This is the fixed drum of a batch vegetable peeler: produce tumbles in its upper part, the drive hangs in its lower part. Heights count from its lower edge, angles from +x; the front is -90°.
- A chamber floor, 317 mm across, stands in it at 307 mm with up to 400 N; six 3.2 mm rivets at 316 mm, every 60° from 0°. It drops in from above; its edge has four flutes, at 45°, 135°, 225° and 315°, that reach in to radius 155.5 mm.
- A 308 mm disc turns with its edge at 341 to 357 mm and lifts out upward. Produce must not ride round with it.
- A lid lies on top at 580 mm. Its three 50 mm tabs lean in to radius 164 mm at 560 mm and must hook at -70°, 50° and 170°. Turned 25° clockwise, the two rear ones must come free.
- Openings at 90°: M16 inlet at 546, 52 mm drain at 268. M12 at -90° and 135°, both at 138. M16 at 180°, 107.
- Legs at -30°, 90° and 210°: M6 at 16 and 55.
- Water, salt, detergent. 2,000 a year.

The drum must carry the machine, stay clean and let a 308 mm disc out. I take stainless 304, 1 mm thick, 320 mm across: laser cut flat, rolled and butt welded. Rim, grooves and ribs are formed afterwards, so they stay shallow and round.

The bore of 318 mm leaves 5 mm round the disc. A groove at 303 mm stands 3 mm into the bore and carries the floor's edge. Two more, at 38 and 77 mm, stiffen the wall near the leg screws. Four upright ribs brake the produce. They are 3 mm deep, which leaves the disc 2 mm a side on its way out. They stand in line with the floor's flutes, which pass them with 0.5 mm to spare.

The rim is curled outward to radius 169 mm: a safe edge, and a hook for the lid's tabs. At 25° and 145° the curl is cut away over 28° and the edge hemmed flat, out to radius 161 mm. A tab at 164 mm passes there without bending.

The part in CadQuery (millimetres):

```python
"""Shell."""

from math import atan2, cos, degrees, radians, sin, tan
import cadquery as cq

SHELL_R = 160
SHELL_H = 580
SHELL_T = 1
BORE_R = SHELL_R - SHELL_T
RIM_D, RIM_CURL = 10, 310
GROOVES, GROOVE_W, GROOVE_V, GROOVE_R = (38, 77, 303), 9, 4, 3
RIB_ANGLES, RIB_FROM, RIB_TO, RIB_DEPTH, RIB_R = (45, 135, 225, 315), 362, 533, 3, 9
RIVET_ANGLES = range(0, 360, 60)
RIVET_Z = 316
RIVET_HOLE = 3.3
FRONT, LEFT, BACK = -90, 180, 90
SWITCH_Z, SWITCH_HOLE = 138, 12.2
GLAND_Z = 107
INLET_Z = 546
M16_HOLE = 16.2
FUSE_ANGLE = 135
M6_HOLE = 6.6
LID_R = 173
LID_TURN = -70
UNLOCK, GATE_ARC, GATE_TOP, GATE_HEM = -25, 28, SHELL_H - 0.5, 6
GATES = [LID_TURN + UNLOCK + a for a in (120, 240)]
LEG_ANGLES, LEG_SCREWS = (-30, 90, 210), (16, 55)
GUTTER_Z = 325
DRAIN_DROP = 57
DRAIN_HOLE = 52.4


def polar(r, angle):
    return r * cos(radians(angle)), r * sin(radians(angle))


def on_wall(angle, z):
    """A place on the shell: z points outward, y up."""
    return cq.Plane((*polar(SHELL_R, angle), z), xDir=(*polar(1, angle + 90), 0), normal=(*polar(1, angle), 0))


SHELL_HOLES = [  # angle, height, diameter
    (FRONT, SWITCH_Z, SWITCH_HOLE), (FUSE_ANGLE, SWITCH_Z, SWITCH_HOLE), (LEFT, GLAND_Z, M16_HOLE),
    (BACK, INLET_Z, M16_HOLE), (BACK, GUTTER_Z - DRAIN_DROP, DRAIN_HOLE),
    *[(a, z, M6_HOLE) for a in LEG_ANGLES for z in LEG_SCREWS]]
RIVET_HOLES = [(a, RIVET_Z, RIVET_HOLE) for a in RIVET_ANGLES]


def rib_dies(radius):
    x, y = polar(radius, 45)
    die = (
        cq.Workplane("XZ")
        .moveTo(0, RIB_FROM - radius)
        .threePointArc((x, RIB_FROM - y), (radius, RIB_FROM))
        .lineTo(radius, RIB_TO)
        .threePointArc((x, RIB_TO + y), (0, RIB_TO + radius))
        .close()
        .revolve(360, (0, 0), (0, 1))
    )
    return cq.Workplane("XY").newObject([die.val().translate(cq.Vector(*p, 0)) for p in ribs])


def arc_points(centre, radius, start, size):
    """The start, middle and end of an arc."""
    x, y = centre
    points = [polar(radius, start + size * t) for t in (0, 0.5, 1)]
    return [(x + dx, y + dy) for dx, dy in points]


def wall_side(offset):
    """The arcs of one side of the sheet, from the lower edge to the end of the curl."""
    mid, curl = SHELL_R - SHELL_T / 2, (RIM_D - SHELL_T) / 2
    slope = degrees(atan2(GROOVE_V, GROOVE_W / 2))
    reach = GROOVE_W / 2 + GROOVE_R * tan(radians(slope / 2))
    bottom = mid - GROOVE_V + GROOVE_R / cos(radians(slope))
    arcs = []
    for z in GROOVES:
        arcs += [
            arc_points((mid - GROOVE_R, z - reach), GROOVE_R + offset, 0, slope),
            arc_points((bottom, z), GROOVE_R - offset, 180 + slope, -2 * slope),
            arc_points((mid - GROOVE_R, z + reach), GROOVE_R + offset, -slope, slope),
        ]
    arcs.append(arc_points((mid + curl, SHELL_H - RIM_D / 2), curl - offset, 180, -RIM_CURL))
    return arcs


def wall():
    section = cq.Workplane("XZ").moveTo(SHELL_R, 0)
    for start, middle, end in wall_side(SHELL_T / 2):
        section = section.lineTo(*start).threePointArc(middle, end)
    for start, middle, end in reversed(wall_side(-SHELL_T / 2)):
        section = section.lineTo(*end).threePointArc(middle, start)
    return section.lineTo(BORE_R, 0).close().revolve(360, (0, 0), (0, 1))


def gates(inner, outer, top, *underside):
    section = (
        cq.Sketch()
        .polygon([(outer, top), (inner, top), *underside, (outer, top)])
        .vertices(">Y")
        .fillet(0.9 * SHELL_T)
    )
    sector = cq.Workplane("XZ").placeSketch(section).revolve(GATE_ARC, (0, 0), (0, 1))
    return cq.Workplane("XY").newObject([
        sector.val().rotate(cq.Vector(0, 0, 0), cq.Vector(0, 0, 1), a - GATE_ARC / 2) for a in GATES])


ribs = [polar(SHELL_R - RIB_DEPTH + RIB_R, a) for a in RIB_ANGLES]
low, hem = SHELL_H - RIM_D - 1, SHELL_R + SHELL_T

# the edge is cut shorter there, and hemmed flat
shell = (
    wall()
    .cut(gates(BORE_R - 1, LID_R, SHELL_H + 1, (BORE_R - 1, low), (LID_R, low)))
    .union(gates(BORE_R, hem, GATE_TOP, (BORE_R, low), (SHELL_R, low), (SHELL_R, GATE_TOP - GATE_HEM), (hem, GATE_TOP - GATE_HEM)))
)

pressed = cq.Workplane("XY").circle(SHELL_R).extrude(SHELL_H).intersect(rib_dies(RIB_R + SHELL_T))
shell = shell.union(pressed).cut(rib_dies(RIB_R))

for angle, z, d in SHELL_HOLES + RIVET_HOLES:
    shell = shell.cut(cq.Workplane(on_wall(angle, z)).circle(d / 2).extrude(6, both=True))

result = shell
```
